At the rear of a servo motor, one part carries the bearing, the resolver and two cable sockets. Stations run rearward from its joint with the housing, which has a 92 mm bore, a 3 mm dowel at (20, 45.6) and four M4 bolts at (±26, ±45) reaching 7 mm past the joint. The 40 x 12 bearing lies from -1 to 11 mm and slides against a wave spring needing 0.9 mm; they bring 206 N radially and 121 N axially. The 37 mm resolver starts at 16 mm, has a 6.5 mm flange, and turns for setting before a flat ring and three M3 screws on a 47 mm circle clamp it. Connectors 12 and 7 mm wide stand through at 39.3 mm radius, 60 and 120 degrees. Their fixed carrier ring, 91 mm across, ends at -5.3 mm, with a collar 73.4 mm across up to -2.3 mm; inside it a 69 mm disc spins with the shaft and ends at -3 mm. Two sockets sit 49.15 mm above the axis at 19.5 mm, 20.3 mm to each side, each with a 16 mm lead hole and four M2.5 screws on a 19.8 mm square. A cover closes the end at 35 mm with M3 screws at (±44, 16) and (±45, -13). An M4 earth screw is needed; 125 C, dustproof; 5,000 a year.

So many seats on one body call for a die casting: A380, pulled along the shaft, then turned from both sides and milled on top. Bearing and resolver share a central hub 47 mm across, with a floor between their seats. Three ribs, 3 mm thick and 7.5 mm high, tie the hub to the wall.

The bearing's seat is 40.02 mm, so the outer ring can slide, and its floor at 11.9 mm leaves the spring its 0.9 mm. The hub ends 0.5 mm below the resolver's flange, so a flat clamp ring has to bend and press on it.

The sockets stand on a platform 72 mm wide. Its wall is at least 6.8 mm thick, so the M2.5 threads stay blind and dust has no way in. Two windows let the connectors through. The room behind is open to the rear for plugging by hand. The earth screw has its own boss, left unpainted.

CAD program (build123d, mm):

```python
"""Rear shield. z runs rearward from the joint face, and y upward.

housing_end, shield_end, rear_at, resolver_at and socket_at are counted from the motor's mounting face, 159 in front of the joint.
"""

from math import cos, degrees, radians, sin, tan
from build123d import *

frame = 98.3
half = frame / 2
housing_end = 159
shield_end = 194
draft = tan(radians(1))
stock, joint_stock = 0.5, 0.8
lead_in, cast_r = 0.5, 0.5
rear_spigot_d = 92
spigot_h = 5
spigot_wall = 3.4
rear_spigot_wall = 2.6
spigot_play = 0.04
dowel_hole = 3.1
dowel_hole_l = 7
rear_dowel = (20, 45.6)
groove_w = 2
groove_depth = 1.17
groove_at = 1.4
screw_out, screw_side = 45, 26
tie_bolts = [(u * screw_side, v * screw_out) for u in (1, -1) for v in (1, -1)]
rib_out = 30.5
channel_r, channel_fillet, top_edge_r, rib_edge_r = 49, 3, 2, 0.8
shield_l = shield_end - housing_end
lip_t = 3.5
body_r = 47.4
platform_half = 36
cheek_half, cheek_r, cheek_top, cheek_low_end = 48.5, 4.3, 20.7, 24.5
wedge_half, wedge_foot = 11.5, 15
skirt_t = 3.1
foot_l = 15  # the lower tie bolts' bosses
room_r, room_half, room_top = 42.1, 31, 42.3
rear_hub_d, rear_hub_front, rear_hub_hole = 47, -1.5, 31
window_from, window_to, window_margin = 36.2, 42.5, 1.6  # the stator's headers stand through two windows
clamp_circle, clamp_boss_d, clamp_angles = 47, 8, (30, 150, 270)
web_rib_t, web_rib_h = 3, 11
earth_r, earth_boss_d, earth_top, earth_thread_l = 32.5, 8, 13, 8.5
tie_thread_l, small_thread_l = 8.2, 7.5
cover_screws = [(u * x, y) for u in (1, -1) for x, y in ((44, 16), (45, -13))]  # they line up one way only
header_r = 39.3
power_header, sensor_header = (60, 12), (120, 7)  # angle and width
headers = (power_header, sensor_header)
rear_od = 40
rear_w = 12
rear_at = 158
seat_play = 0.02
wave_room = 0.9
resolver_at = 175
resolver_d = 37
resolver_flange = 6.5
clamp_bite = 0.5  # the tabs press with 65 to 100 N, and the three hold 1.4 Nm
socket_at = 178.5
socket_side = 20.3
socket_hole, socket_screw_pitch, socket_thread_l = 16, 19.8, 4.9
low = (Align.CENTER, Align.CENTER, Align.MIN)


def polar(r, angle):
    return r * cos(radians(angle)), r * sin(radians(angle))


def outline(points, plane=Plane.XY):
    """A closed outline through corners (u, v) or (u, v, radius)."""
    with BuildSketch(plane) as sketch:
        Polygon(*[p[:2] for p in points], align=None)
        for u, v, r in (p for p in points if len(p) == 3):
            fillet(sketch.vertices().sort_by_distance((u, v, 0))[0], r)
    return sketch.sketch


def half_section(points):
    """An outline of (radius, z), to be revolved about z."""
    return outline(points, Plane.XZ)


def sector(inner_r, outer_r, start, end, corner_r, z, grow=0):
    """A piece of a ring between two angles, with round corners."""
    a, b = (start + end) / 2, (end - start) / 2
    apex = -grow / sin(radians(b))
    with BuildSketch(Plane.XY.offset(z)) as sketch:
        Circle(outer_r + grow)
        Circle(inner_r - grow, mode=Mode.SUBTRACT)
        x, y = polar(2 * outer_r, b)
        Polygon((apex, 0), (apex + x, -y), (apex + x, y), align=None, rotation=a, mode=Mode.INTERSECT)
        fillet(sketch.vertices(), corner_r + grow)
    return sketch.sketch


def corners(sketch):
    """The places where two edges of an outline meet at an angle."""
    ends = [(edge @ t, edge % t) for edge in sketch.edges() for t in (0, 1)]
    ways = lambda vertex: [way for point, way in ends if (point - Vector(vertex)).length < 1e-4]
    return [vertex for vertex in sketch.vertices() if Vector.cross(*ways(vertex)[:2]).length > 0.02]


def tapped_section(d, pitch, thread_l, drill_l):
    """A blind tapped hole that goes down from z = 0, with its drill's point."""
    drill = (d - pitch) / 2
    return half_section([(0, 0), (d / 2, 0), (d / 2, -thread_l), (drill, -thread_l), (drill, -drill_l), (0, -drill_l - drill * tan(radians(20)))])


def tapped_hole(d, pitch, thread_l):
    with BuildPart() as hole:
        revolve(tapped_section(d, pitch, thread_l, thread_l + 2 * pitch), Axis.Z)
    return hole.part


def blind_hole(d, depth):
    """It goes down from z = 0, and ends in its drill's point."""
    with BuildPart() as hole:
        revolve(half_section([(0, 0), (d / 2, 0), (d / 2, -depth), (0, -depth - d / 2 * tan(radians(20)))]), Axis.Z)
    return hole.part


def spigot_cut(d, z, way):
    """What the lathe takes off a joint face at z and its spigot, which points along way: lead-in and O-ring groove included."""
    r = (d - spigot_play) / 2
    steps = [(75, 0), (r, 0), (r, groove_at), (r - groove_depth, groove_at), (r - groove_depth, groove_at + groove_w), (r, groove_at + groove_w),
             (r, spigot_h - lead_in), (r - lead_in, spigot_h), (r - spigot_wall - 1, spigot_h), (r - spigot_wall - 1, spigot_h + 2), (75, spigot_h + 2)]
    return half_section([(u, z + way * v) for u, v in steps])


def frame_outline(grow=0):
    """The cross of the housing: four flats, and a channel at each corner for the mounting bolts."""
    with BuildSketch() as sketch:
        Circle(channel_r + grow)
        RectangleRounded(2 * (rib_out + grow), frame + 2 * grow, top_edge_r + grow)
        RectangleRounded(frame + 2 * grow, 2 * (rib_out + grow), rib_edge_r + grow)
        fillet(corners(sketch), channel_fillet - grow)
    return sketch.sketch


def room_outline(grow=0):
    """The rear shield's room, at its mouth: round, with a bay under the sockets."""
    with BuildSketch() as sketch:
        Circle(room_r + grow)
        with Locations((0, (room_top + grow) / 2)):
            RectangleRounded(2 * (room_half + grow), room_top + grow, max(2.5 + grow, 1))
        fillet(corners(sketch), 2)
    return sketch.sketch


def box_outline(x0, x1, y0, y1, r, z):
    return outline([(x0, y0, r), (x1, y0, r), (x1, y1, r), (x0, y1, r)], Plane.XY.offset(z))


def cheek_outline(z, thin, down):
    """The cheeks across the body, each with a skirt that runs on from the housing's lower rib."""
    out, top = cheek_half - thin, cheek_top - thin
    side = [(cheek_half - skirt_t + thin - 0.3, -top - 0.8, 0.8), (cheek_half - skirt_t + thin, -down, 0.8), (out, -down, 0.8), (out, top, cheek_r)]
    return outline(side + [(-x, y, r) for x, y, r in reversed(side)], Plane.XY.offset(z))


def window_outline(angle, width, z, grow):
    half_angle = degrees((width / 2 + window_margin) / header_r)
    return sector(window_from, window_to, angle - half_angle, angle + half_angle, 1.2, z, grow)


def drafted_boss(d, h):
    with BuildPart() as boss:
        Cone(d / 2 + h * 1.5 * draft, d / 2, h, align=low)
    return boss.part


def cast_rear_shield():
    front, back = -joint_stock, shield_l + stock
    taper = (back - front) * draft
    spigot_end, spigot_in = -spigot_h - stock, rear_spigot_d / 2 - rear_spigot_wall
    bearing_floor = rear_at + rear_w + wave_room - housing_end
    resolver_floor = resolver_at - housing_end
    hub_back = resolver_floor + resolver_flange - clamp_bite + stock
    top = half + 0.3
    with BuildPart() as casting:
        # lip, round body, platform, cheeks with their wedges, and the lower tie bolts' bosses
        loft([Plane.XY.offset(z) * frame_outline(g) for z, g in ((front, 0), (lip_t, -(lip_t - front) * draft))], ruled=True)
        loft([box_outline(-platform_half - g, platform_half + g, 20, top + taper + g - 0.3, 0.8, z) for z, g in ((front, 0.4), (lip_t, 0.3))], ruled=True)
        revolve(half_section([(0, front), (body_r, front), (body_r - 1.5 * taper, back), (0, back)]), Axis.Z)
        loft([box_outline(g - platform_half, platform_half - g, 20, top + taper - g, 1, z) for z, g in ((lip_t - 1, 0.05), (back, taper))], ruled=True)
        loft([cheek_outline(z, g, down) for z, g, down in ((lip_t - 0.5, 0, rib_out - 0.2), (back, taper, cheek_low_end))], ruled=True)
        loft([outline([(u * x, u * v * y) for u in (1, -1) for x, y, v in ((foot, wedge_foot, -1), (crest, side, -1), (crest, side, 1), (foot, wedge_foot, 1))], Plane.XY.offset(z))
              for z, foot, crest, side in ((lip_t - 0.5, cheek_half - 0.2, half - 0.1, wedge_half), (back - 0.6, cheek_half - taper - 0.2, cheek_half - taper - 0.05, wedge_foot - 1))], ruled=True)
        for u in (1, -1):
            loft([box_outline(u * screw_side - w, u * screw_side + w, -screw_out - w, -30, w - 0.5, z) for z, w in ((lip_t - 0.5, 4), (foot_l, 3.7))], ruled=True)
        # the room, and the hub with its bosses and ribs
        loft([Plane.XY.offset(z) * room_outline(g) for z, g in ((lip_t, -taper - 0.6), (lip_t + 0.8, -taper * 0.9), (back, 0))], ruled=True, mode=Mode.SUBTRACT)
        revolve(half_section([(0, lip_t - 1), (rear_hub_d / 2 + 2.4, lip_t - 1), (rear_hub_d / 2 + 0.6, lip_t + 1, 1.5), (rear_hub_d / 2 - 0.4, hub_back), (0, hub_back)]), Axis.Z)
        for angle in clamp_angles:
            with Locations((*polar(clamp_circle / 2, angle), lip_t - 1)):
                add(drafted_boss(clamp_boss_d, hub_back - lip_t + 1))
            loft([outline([(rear_hub_d / 2, -w), (room_r + 1, -w), (room_r + 1, w), (rear_hub_d / 2, w)], Plane.XY.offset(z).rotated((0, 0, angle)))
                  for z, w in ((lip_t - 1, web_rib_t / 2 + 0.3), (web_rib_h, web_rib_t / 2))], ruled=True)
        with Locations((earth_r, 0, lip_t - 1)):
            add(drafted_boss(earth_boss_d, earth_top - lip_t + 1))
        # spigot and the hub's nose
        revolve(half_section([(0, 0), (0, rear_hub_front - stock), (rear_hub_d / 2, rear_hub_front - stock), (rear_hub_d / 2 + 0.5, front, 1), (spigot_in - 0.3, front, cast_r),
                              (spigot_in, spigot_end), (rear_spigot_d / 2 + 0.4, spigot_end), (rear_spigot_d / 2 + 0.7, 0)]), Axis.Z)
        # cored seats and the windows for the headers
        revolve(half_section([(0, spigot_end), (rear_od / 2 - 0.15, spigot_end), (rear_od / 2 - 0.85, bearing_floor - stock, 0.8), (rear_hub_hole / 2 - 0.35, bearing_floor - stock),
                              (rear_hub_hole / 2 - 0.6, resolver_floor + stock), (resolver_d / 2 - 0.75, resolver_floor + stock, 0.8), (resolver_d / 2 - 0.3, hub_back + 1), (0, hub_back + 1)]),
                Axis.Z, mode=Mode.SUBTRACT)
        for header in headers:
            loft([window_outline(*header, front - 0.1, 0), window_outline(*header, lip_t + 0.1, 0.3)], ruled=True, mode=Mode.SUBTRACT)
    return casting.part


def platform_places(spacing=0):
    """On the platform: the two sockets' centres, or their eight screws."""
    steps = (-spacing / 2, spacing / 2) if spacing else (0,)
    return [(u * socket_side + a, half, socket_at - housing_end + b) for u in (1, -1) for a in steps for b in steps]


bearing_floor = rear_at + rear_w + wave_room - housing_end
resolver_floor = resolver_at - housing_end
hub_back = resolver_floor + resolver_flange - clamp_bite
bearing, resolver = (rear_od + seat_play) / 2, (resolver_d + seat_play) / 2
with BuildPart() as shield:
    add(cast_rear_shield())
    revolve(spigot_cut(rear_spigot_d, 0, -1), Axis.Z, mode=Mode.SUBTRACT)
    # hub: both faces, the bearing's seat and the resolver's
    revolve(half_section([(0, rear_hub_front - 1), (30, rear_hub_front - 1), (30, rear_hub_front), (bearing + lead_in, rear_hub_front), (bearing, rear_hub_front + lead_in),
                          (bearing, bearing_floor), (rear_hub_hole / 2, bearing_floor), (rear_hub_hole / 2, resolver_floor), (resolver, resolver_floor),
                          (resolver, hub_back - lead_in), (resolver + lead_in, hub_back), (30, hub_back), (30, hub_back + 1), (0, hub_back + 1)]), Axis.Z, mode=Mode.SUBTRACT)
    # gasket face and platform
    split(bisect_by=Plane.XY.offset(shield_l), keep=Keep.BOTTOM)
    split(bisect_by=Plane.XZ.offset(-half), keep=Keep.TOP)
    with Locations([Location(p, (-90, 0, 0)) for p in platform_places()]):
        CounterSinkHole(socket_hole / 2, socket_hole / 2 + lead_in, depth=half - room_top + 5, counter_sink_angle=90)
    with Locations([Location(p, (-90, 0, 0)) for p in platform_places(socket_screw_pitch)]):
        add(tapped_hole(2.5, 0.45, socket_thread_l), mode=Mode.SUBTRACT)
    with Locations([Location((x, y, 0), (180, 0, 0)) for x, y in tie_bolts]):
        add(tapped_hole(4, 0.7, tie_thread_l), mode=Mode.SUBTRACT)
    with Locations(Location((*rear_dowel, 0), (180, 0, 0))):
        add(blind_hole(dowel_hole, dowel_hole_l), mode=Mode.SUBTRACT)
    with Locations([(x, y, shield_l) for x, y in cover_screws] + [(*polar(clamp_circle / 2, a), hub_back) for a in clamp_angles]):
        add(tapped_hole(3, 0.5, small_thread_l), mode=Mode.SUBTRACT)
    with Locations((earth_r, 0, earth_top)):
        add(tapped_hole(4, 0.7, earth_thread_l), mode=Mode.SUBTRACT)

result = shield.part
```
